The ankle's crank runs in the drive's own bearing on one side of the shank. Its other end needs support too, and that's the job here: a lid on the shank's outer face that holds a needle bearing.

Zero is the shank's face, positive outward. The face has a 66 mm opening, 4 mm deep at its edge, and six M3 threads on a 76 mm circle. The crank's journal carries a hardened ring, 20 mm outside, that reaches from −6.5 to 9.5. The bearing is a drawn cup, 20 × 26 × 12 mm, which takes its shape from its seat.

The rod pulls with up to 7.3 kN, of which 3.5 kN come to this side. The leg runs outdoors, so dirt must stay out. Quantity: 100 a year. Every gram counts this low on a leg.

Two bearings carry one crank, so this seat must line up with the drive's. I therefore turn the locating spigot and the bearing's seat in one chucking, from 7075. The spigot is 65.96 mm across and 2 mm deep, and carries the 3.5 kN into the shank; the screws only hold the lid on.

The seat runs from −2 to 10, the full 12 mm of the bearing. It's bored to 25.97 mm, so that the cup is gripped and takes its true size. The journal ends 0.5 mm below the closed roof, which keeps dirt out.

To save weight an annular hollow is milled from inside, 33 to 62 mm across and up to 7. It leaves 3.5 mm of wall round the bearing and 2 mm in the spigot.

The flange is 84 mm across. Twelve scallops are milled in its edge; six hold the screw heads, over 4 mm of metal.

The model, in CadQuery:

```python
"""Shank disc. Carries the ankle crank's outer bearing."""

import cadquery as cq

CLEAR = {2.5: 2.9, 3: 3.4, 4: 4.5, 5: 5.5, 6: 6.6}
PLAY = 0.04
LEAD_IN = 0.4
CUP_GRIP = 0.03  # a drawn cup takes its size from its seat, which is R6 in light metal
CRANK_BEARING = (20, 26, 12)
DISC_D, DISC_SCREWS_D, DISC_HOLLOW = 84, 76, (33, 62, -2, 7)

disc_r = DISC_D / 2
spigot_r = (66 - PLAY) / 2
seat_r = (CRANK_BEARING[1] - CUP_GRIP) / 2

# half section (radius, z), up the outside and down the bore; square outer corners get a lead-in
body = (
    cq.Workplane("XZ")
    .polyline([
        (spigot_r - LEAD_IN, -2),
        (spigot_r, -2 + LEAD_IN),
        (spigot_r, 0),
        (disc_r - LEAD_IN, 0),
        (disc_r, LEAD_IN),
        (disc_r, 5),
        (disc_r - 5, 9),
        (22, 10),
        (19, 13),
        (0, 13),
        (0, 10),
        (seat_r, 10),
        (seat_r, -2 + LEAD_IN),
        (seat_r + LEAD_IN, -2),
    ])
    .close()
    .revolve(360, (0, 0, 0), (0, 1, 0))
)

bore, outside, z0, z1 = DISC_HOLLOW
hollow = (
    cq.Workplane("XY", origin=(0, 0, z0))
    .circle(outside / 2)
    .circle(bore / 2)
    .extrude(z1 - z0)
)

# Slots that run from the screw circle along their radii
slot_start, slot_end, slot_width = DISC_SCREWS_D / 2, 1.3 * DISC_SCREWS_D / 2, 6.6
spokes = (
    cq.Workplane("XY", origin=(0, 0, 4))
    .polarArray((slot_start + slot_end) / 2, 0, 360, 12)
    .slot2D(slot_end - slot_start + slot_width, slot_width)
    .extrude(9)
)

screws = (
    cq.Workplane("XY")
    .polarArray(DISC_SCREWS_D / 2, 0, 360, 6)
    .circle(CLEAR[3] / 2)
    .extrude(4)
)

pockets = (
    cq.Workplane("XY", origin=(0, 0, 11.5))
    .polarArray(10, 90, 360, 5)
    .circle(7 / 2)
    .extrude(1.5)
)

result = body.cut(hollow).cut(spokes).cut(screws).cut(pockets)
```
